A fixed ring of 144 teeth, module 1.5 and 20° pressure angle, surrounds a tree trunk, and a motor platform drives itself round it. To let the trunk in, a quarter of the track lifts out, and this part supplies the 29 teeth that go with it. The fixed teeth stop 0.05° short of the middle of a tooth gap at each end. It is fixed under that removable quarter, whose underside is flat from radius 99 to 109.9 mm and can be drilled. A 40-tooth idler, 6 mm wide, rolls past with its top 0.5 mm below that underside; a guard passes 8 mm below it. Orbit torque is 8 N·m, with peaks of 14. The teeth must carry on from the fixed ones without a bump each time the quarter is put back, outdoors and with some grease. Yearly need: 50.

Peak torque puts 14 / 0.108 = 130 N on the teeth. A plate of C45, 5 mm thick, meets the idler over 4.5 mm, and the root stress stays under 50 MPa.

The segment spans 72.4°, so that both ends fall in the middle of a tooth gap and all 29 teeth are whole. Each seam is 0.1° wide, or 0.19 mm at the pitch circle, enough to lift the quarter out without rubbing. Pitch across the seams depends on position, so two pressed 3 mm dowels locate the segment, and three M2.5 screws only clamp it. Their heads are sunk 2.7 mm and nothing stands out below. The blank is cut by laser with 0.5 mm to spare at both ends, because a laser's ±0.1 mm on each side of a seam could close it. The holes and both ends are then milled in one clamping, and the teeth are hobbed at the full circle's radius. Last, the segment is zinc-plated against rust, with its dowel holes plugged.

The part in FreeCAD (millimetres):

```python
"""Gate gear. The origin lies on the toothed ring's axis, in the segment's lower face; the top, at z = 5, meets the removable quarter's underside."""

import math
import FreeCAD as App
import Part
from FreeCAD import Vector


def polar(radius, angle):
    return Vector(radius * math.cos(math.radians(angle)), radius * math.sin(math.radians(angle)), 0)


def both(*values):
    return [side * value for value in values for side in (1, -1)]


def circle_of(radius, angles):
    return [polar(radius, angle) for angle in angles]


CLEARANCE = {2.5: 2.9, 3: 3.4, 4: 4.5}
COUNTERBORE = {2.5: 5.3, 3: 6.4, 4: 7.5}  # for ISO 4762 heads; 5.3 leaves a wall of 0.85 toward the bore
DOWEL_PRESS = 0.02
MODULE, PRESSURE_ANGLE, BACKLASH = 1.5, 20, 0.15
RING_TEETH = 144
GATE_TEETH = 29


def tip_radius(teeth):
    return MODULE * (teeth + 2) / 2


SEAM = 0.1
RING_GEAR_T = 5
RING_GEAR_BORE_R = 99
GEAR_SCREW_R = 102.5
GATE_GEAR_HALF = 180 * GATE_TEETH / RING_TEETH
GATE_SCREW_ANGLES = [0, *both(27)]
GATE_DOWEL_ANGLES = both(20)


def lead_in(d):
    return 0.3 if d > 2.5 else 0.2


def counterbored(spot, d, depth, sink):
    """A screw's hole, with the head's seat at the spot."""
    return [
        Part.makeCylinder(CLEARANCE[d] / 2, depth, spot),
        Part.makeCylinder(COUNTERBORE[d] / 2, sink, spot),
    ]


def reamed(spot, d, depth):
    """A dowel's hole, with a lead-in at the spot."""
    r, lead = d / 2, lead_in(d)
    return [
        Part.makeCylinder(r, depth, spot),
        Part.makeCone(r + lead, r - lead, 2 * lead, spot),
    ]


def arc(radius, start, end):
    """An arc about the ring's axis, between two angles."""
    points = [polar(radius, angle) for angle in (start, (start + end) / 2, end)]
    return Part.Arc(*points).toShape()


def gear_sector(teeth, sector_teeth, bore, half):
    """A sector of a toothed ring, half degrees to each side of +x.

    Involute teeth with one on +x; each flank is the arc through three points of the involute.
    """
    pitch, tip = MODULE * teeth / 2, tip_radius(teeth)
    base, root = pitch * math.cos(math.radians(PRESSURE_ANGLE)), pitch - 1.25 * MODULE

    def involute(r):
        return math.tan(math.acos(base / r)) - math.acos(base / r)

    def half_angle(radius):
        return math.degrees((math.pi * MODULE / 2 - BACKLASH) / (2 * pitch) + involute(pitch) - involute(radius))

    step, heel, crest = 360 / teeth, half_angle(root), half_angle(tip)
    flank = (root, (root + tip) / 2, tip)
    edges = []
    angle = -half
    for k in range(-(sector_teeth // 2), sector_teeth // 2 + 1):
        middle = k * step
        edges.append(arc(root, angle, middle - heel))
        edges.append(Part.Arc(*[polar(r, middle - half_angle(r)) for r in flank]).toShape())
        edges.append(arc(tip, middle - crest, middle + crest))
        edges.append(Part.Arc(*[polar(r, middle + half_angle(r)) for r in reversed(flank)]).toShape())
        angle = middle + heel
    edges.append(arc(root, angle, half))
    edges.append(Part.LineSegment(polar(root, half), polar(bore, half)).toShape())
    edges.append(arc(bore, half, -half))
    edges.append(Part.LineSegment(polar(bore, -half), polar(root, -half)).toShape())
    return Part.Face(Part.Wire(edges))


half = GATE_GEAR_HALF - SEAM / 2
segment = gear_sector(RING_TEETH, GATE_TEETH, RING_GEAR_BORE_R, half).extrude(Vector(0, 0, RING_GEAR_T))

holes = []
for spot in circle_of(GEAR_SCREW_R, GATE_SCREW_ANGLES):
    holes += counterbored(spot, 2.5, RING_GEAR_T, 2.7)
for spot in circle_of(GEAR_SCREW_R, GATE_DOWEL_ANGLES):
    holes += reamed(spot, 3 - DOWEL_PRESS, RING_GEAR_T)

result = segment.cut(holes)
Part.show(result)
```
